To tension a conveyor belt, an M16 threaded rod pulls each end of a pulley along on a sliding carriage, and this part passes the rod's half of the belt's 2 × 2.5 kN to the carriage. The carriage is a 12 mm plate of zinc-plated S355; measured along the travel from the pulley's axis and out from the plate's face, the rod lies 19 out, the bearing's housing ends at 80.5 along and the plate at 135, guide lips stand 47 either side of the rod, and a cover closes the space 64 out. The rod must not turn in it once an 8 thick jam nut is tightened on the side away from the pulley, and the yearly need is 600.

The rod is fixed here and adjusted at its other end, so this lug is tapped M16 and the jam nut locks the rod in it. It is laser-cut from 20 mm S355 plate, the carriage's own steel, and welded on.

- **Thickness:** 20 gives 1.25 diameters of thread. With the jam nut it takes up 28 of the 54.5 between the housing and the plate's end.
- **Outline:** 40 wide stays 27 from each guide lip, and 36 high stays 28 below the cover. There is 9 of metal outside the thread.
- **Strength:** 2,500 N × 19 = 47.5 N m on a root of 40 × 20² / 6 = 2,667 mm³ is 18 MPa.
- **Order of work:** the thread is cut after welding, so that the heat cannot distort it.
- **Finish:** it is zinc-plated together with the carriage; a powder coat would clog the thread.

Its two outer corners are cut off by 5.

CAD program (CadQuery, mm):

```python
"""Pull lug. Z = 0 is the carriage's face; Y runs along the travel from the lug's middle, which lies 100 from the pulley's axis."""

import cadquery as cq

BED_X = 470
WALL_T = 2.5
WALL_X = BED_X + WALL_T
PLATE_T = 6
PLATE_X = WALL_X + PLATE_T
CARRIAGE_T = 12
PULL_LUG = (36, 20, 40)
ROD_D = 16
ROD_X = PLATE_X + CARRIAGE_T + 19

size = PULL_LUG
rise = ROD_X - PLATE_X - CARRIAGE_T
d = ROD_D

out, along, high = size
block = (
    cq.Workplane("XY")
    .box(high, along, out, centered=(True, True, False))
    .edges("|Y and >Z")
    .chamfer(5)
)
rod = cq.Workplane("XZ").center(0, rise).circle(d / 2).extrude(along, both=True)

result = block.cut(rod)
```
